Two of these hold a cup, 74 mm across, in an air gripper. X is measured from the tool axis with the cup gripped, Z from the jaw's top face.
- Jaw: top 18 mm wide, from X 8 to 42, with M4 threads 10 mm deep at X 24 and 34. Screw heads are 7 mm across.
- Cup: its axis crosses the tool axis at Z 85.
- Pad: a plastic block 18 mm wide with a flat back at X 44, from Z 59 to 111. It has M3 threads in its back at Z 66 and 83.
- Force: 100 N at the cup, 130 N at most. The jaw has 2 mm of travel left after touching the cup, and bending must not use it up.
- Outer sides brush past other equipment, so nothing may stick out.
- Splashes and occasional knocks.
- 400 a year.

Bending decides the blade. From the foot's top to the cup is 77 mm. A blade 18 mm wide and 6 mm thick gives way by 0.7 mm at 100 N, well inside the 2 mm of spare travel; at 4 mm it would give 2.2 mm, and the jaw would reach its end before the full force.

At 130 N the stress where the inner fillet ends is about 86 MPa. 7075-T6 leaves a wide reserve over that for knocks. The outline is an L, milled from flat bar, then drilled from foot and side, and anodised.

The foot is 8 mm thick and 18 mm wide like the jaw, so M4 x 16 screws enter the jaw by 8 mm. The inner corner has a 5.5 mm radius, as large as fits: it starts 1 mm beyond the outer screw's head. The pad's two M3 screws are countersunk into the outer face, so nothing catches. The blade ends at Z 112, 1 mm past the pad, and its outer corners are rounded to 2 mm.

The model, in build123d:

```python
"""Finger. The jaw's top face, Z 0 in the brief, lies at Z 258 here."""

from collections import namedtuple
from build123d import *

JAW_END = 258
FINGER_END = 370
FINGER_X, FINGER_T, FINGER_H, FINGER_FOOT, FINGER_SCREWS_X, PAD_SCREWS_Z = 50, 6, 18, 8, (24, 34), (324, 341)
THREAD_PITCH = {2: 0.4, 2.5: 0.45, 3: 0.5, 4: 0.7, 5: 0.8, 6: 1, 8: 1.25}
CLEARANCE = {2: 2.4, 2.5: 2.9, 3: 3.4, 4: 4.5, 5: 5.5, 6: 6.6, 8: 9}
UP, DOWN = (Align.CENTER, Align.CENTER, Align.MIN), (Align.CENTER, Align.CENTER, Align.MAX)
FLIP = Rot(180, 0, 0)
Holes = namedtuple("Holes", "kind d depth places")


def facing(point, way):
    return Plane(point, z_dir=way).location


def drill(*patterns):
    """Cuts hole patterns into the part that is being built."""
    for kind, d, depth, places in patterns:
        with Locations(*(p * Pos(0, 0, -depth) for p in places)):
            Cylinder((CLEARANCE[d] if kind == "sunk" else d) / 2, depth + 0.3, align=UP, mode=Mode.SUBTRACT)
            if kind in ("blind tap", "sunk tap"):
                Cylinder((d - THREAD_PITCH[d]) / 2, 3 * THREAD_PITCH[d], align=DOWN, mode=Mode.SUBTRACT)
        if kind == "sunk":
            with Locations(*(p * Pos(0, 0, 1) for p in places)):
                Cone(d / 2, 1.12 * d + 1.2, 0.62 * d + 1.2, align=DOWN, mode=Mode.SUBTRACT)
        if kind == "sunk tap":
            with Locations(*places):
                Cylinder(1.12 * d + 0.2, 1, align=UP, mode=Mode.SUBTRACT)
                Cone(d / 2, 1.12 * d + 0.2, 0.62 * d + 0.2, align=DOWN, mode=Mode.SUBTRACT)


def finger_outline():
    """Corners (x, z, radius) of a finger."""
    inside, heel = FINGER_X - FINGER_T, FINGER_SCREWS_X[0] - 6
    return [(heel, JAW_END, 0), (FINGER_X, JAW_END, 2), (FINGER_X, FINGER_END, 2), (inside, FINGER_END, 0), (inside, JAW_END + FINGER_FOOT, 5.5), (heel, JAW_END + FINGER_FOOT, 0)]


def finger_holes():
    return [Holes("drill", CLEARANCE[4], FINGER_FOOT, [Pos(x, 0, JAW_END) * FLIP for x in FINGER_SCREWS_X]),
            Holes("sunk", 3, FINGER_T, [facing((FINGER_X, 0, z), (1, 0, 0)) for z in PAD_SCREWS_Z])]


with BuildPart() as finger:
    with BuildSketch(Plane.XZ) as side:
        Polygon(*(corner[:2] for corner in finger_outline()), align=None)
        for x, z, radius in finger_outline():
            if radius:
                fillet(side.vertices().sort_by_distance((x, z, 0))[0], radius)
    extrude(amount=FINGER_H / 2, both=True)
    drill(*finger_holes())

result = finger.part
```
